At a robot's elbow a loose plate swings on a fixed axle and passes the levelling force from one link to the next. You design the axle. Datum is the floor of its seat in the iron arm head, Ø150 and 4 mm deep; z points outward.

The plate's hub brings two taper roller bearings, 60 × 110 × 23.75, with the large ends of their inner rings outward, at z 74 and z 161.5. A shaft seal for Ø80 runs from z 61 to 71. The outer bearing is held by a washer and shim on your end face.

Both links pull in the plane z 50, beside the bearings, with up to 18 kN together when the robot brakes. The plate swings to and fro through 130° and must not tilt noticeably. Reducer screws around the seat must stay reachable before your part goes on. 600 a year.

The pull comes beside the bearings, so stiffness counts more than strength. At the journal's shoulder, 18 kN × 24 mm = 432 N m makes only 20 MPa in Ø60. I therefore keep the axle thick up to the seal: Ø92 from the flange, then Ø80 for the seal's land.

The flange is 20 mm thick, fits the Ø150 seat and takes eight M10 screws on Ø120. The pull tips it with 900 N m, under 4 kN on the worst screw.

The journal is ground to Ø60.025 under both bearings and relieved to Ø59.4 for 40 mm between them, so that the inner ring slides freely from one seat to the other. It ends at z 161, 0.5 mm short of the ring, for the shim. An M10 thread there takes the washer's screw.

It is turned from 42CrMo4 bar, because the seal's land is induction hardened; pilot, journal and land are ground last, the land by plunging, so that no spiral marks carry grease past the seal.

The model, in FreeCAD:

```python
"""Elbow stub. The seat's floor, z 0 in the brief, lies at z = 164 here; z points outward in both."""

import math
import FreeCAD as App
import Part
from FreeCAD import Vector


def polar(radius, angle):
    return radius * math.cos(math.radians(angle)), radius * math.sin(math.radians(angle))


def ring(d, count, first=0):
    return [polar(d / 2, first + 360 * k / count) for k in range(count)]


ELBOW_BEARING_BORE, ELBOW_BEARING_TOTAL = 60, 23.75  # 30212
SEAL_80_SHAFT = 80
CLEAR = {3: 3.4, 4: 4.5, 5: 5.5, 6: 6.6, 8: 9, 10: 11, 12: 13.5, 16: 17.5, 20: 22}
PILOT_PLAY = 0.1
GRIP = 0.025
SHIM = 0.5  # DIN 988 rings, picked from 0.1 to 1 at assembly to set each pair of taper rollers


def turned(profile):
    """A solid of revolution about z through (r, z)."""
    points = [Vector(r, 0, z) for r, z in profile]
    face = Part.Face(Part.makePolygon(points + points[:1]))
    return face.revolve(Vector(0, 0, 0), Vector(0, 0, 1), 360)


def cuts(x, y, z, d, depth):
    """A flat-ended hole down from z; its tool stands 0.5 proud of the surface."""
    return Part.makeCylinder(d / 2, depth + 0.5, Vector(x, y, z - depth))


HEAD_FLOOR = 168
STUB_FLANGE, STUB_SEAT, STUB_SCREWS = 150, HEAD_FLOOR - 4, ring(120, 8, 22.5)
STUB_LAND, STUB_SHOULDER, STUB_THICK, ELBOW_SPACER = 218, 238, 20, 40
STUB_END, STUB_JOURNAL = STUB_SHOULDER + 2 * ELBOW_BEARING_TOTAL + ELBOW_SPACER, ELBOW_BEARING_BORE + GRIP
STUB_PROFILE = [
    (0, STUB_SEAT),
    ((STUB_FLANGE - PILOT_PLAY) / 2 - 1, STUB_SEAT),
    ((STUB_FLANGE - PILOT_PLAY) / 2, STUB_SEAT + 1),
    ((STUB_FLANGE - PILOT_PLAY) / 2, STUB_SEAT + STUB_THICK),
    (49, STUB_SEAT + STUB_THICK),
    (46, STUB_SEAT + STUB_THICK + 3),
    (46, STUB_LAND - 6),
    (SEAL_80_SHAFT / 2, STUB_LAND),
    (SEAL_80_SHAFT / 2, STUB_SHOULDER - 3),
    (SEAL_80_SHAFT / 2 - 1.5, STUB_SHOULDER),
    (STUB_JOURNAL / 2, STUB_SHOULDER),
    (STUB_JOURNAL / 2, STUB_END - 1.5),
    (STUB_JOURNAL / 2 - 1, STUB_END - SHIM),
    (0, STUB_END - SHIM),
]
STUB_RELIEF = (ELBOW_BEARING_BORE - 0.6, STUB_SHOULDER + ELBOW_BEARING_TOTAL, STUB_END - ELBOW_BEARING_TOTAL)  # the inner cone slides freely from one seat to the other
STUB_CUTS = [cuts(x, y, STUB_SEAT + STUB_THICK, CLEAR[10], STUB_THICK) for x, y in STUB_SCREWS]
STUB_CUTS.append(cuts(0, 0, STUB_END - SHIM, 10, 20))

relief, low, high = STUB_RELIEF
stub = turned(STUB_PROFILE).cut(STUB_CUTS)
sleeve = Part.makeCylinder(STUB_JOURNAL, high - low, Vector(0, 0, low))
sleeve = sleeve.cut(Part.makeCylinder(relief / 2, high - low, Vector(0, 0, low)))
stub = stub.cut(sleeve)

result = stub
Part.show(result)
```
